- The tubular housing of a pool cleaner's pump motor, under water to 3.5 m (0.34 bar).
- Datum: the middle of its length, z along the shaft.
- A cap closes each end, with its flange at z = ±55. The caps' spigots reach 6.8 mm in, and each carries an O-ring of 2 mm cord on a 64.8 mm seat. The cord wants about 20 % squeeze.
- Inside goes a steel magnet yoke, 67.9 mm outside, from z = -45.5 to 47.8. It is slid in from the +z end and glued, and must stop at the right depth by itself.
- Four tie rods outside, on a 41 mm radius and 4 mm thick, pull the caps together. Clamps will be made to your outside.
- The motor's torque peaks at 0.8 N m, and its heat must pass into the water.
- 20,000 a year; no press tools for this part.

The O-ring seat sets the bore. A 2 mm cord squeezed by 20 % needs a gap of 1.6 mm, so the bore is 68 mm, and the yoke slides in with 0.1 mm to spare.

Thin tube of that size would need a separate stop for the yoke. I start from 70 × 2 mm stainless tube instead and bore it from both ends, leaving a ring 2.5 mm long at its original 66 mm inside. Its face at z = -45.5 is the stop. The finished wall is 1 mm, which is ample, since the water's pressure causes only about 1.2 MPa. Metal also passes the heat out well, and 316 resists chlorinated water.

Each mouth opens to 69.2 mm over 2.2 mm of length. The O-ring is 68.8 mm across before it is squeezed, so it enters without being cut. This leaves a land only 0.4 mm wide for the cap to bear on, so the tie rods must be tightened with a set torque.

CAD program (OpenSCAD, mm):

```openscad
// Motor can.

$fn = 180;

can_d = 70;
can_wall = 1;
can_half = 55;
tube_wall = 2;
can_shoulder = [-48, -45.5];
can_lead = [0.6, 2.2];

outer = can_d / 2;
inner = can_d / 2 - can_wall;
lead = can_lead[0];
length = can_lead[1];

// Wall of the can, with a tapered lead-in at each end
module wall_profile() {
    polygon([
        [outer, -can_half],
        [outer, can_half],
        [inner + lead, can_half],
        [inner, can_half - length],
        [inner, length - can_half],
        [inner + lead, -can_half]
    ]);
}

// Shoulder standing inward from the wall
module shoulder_profile() {
    translate([outer - tube_wall, can_shoulder[0]])
        square([tube_wall, can_shoulder[1] - can_shoulder[0]]);
}

rotate_extrude()
    union() {
        wall_profile();
        shoulder_profile();
    }
```
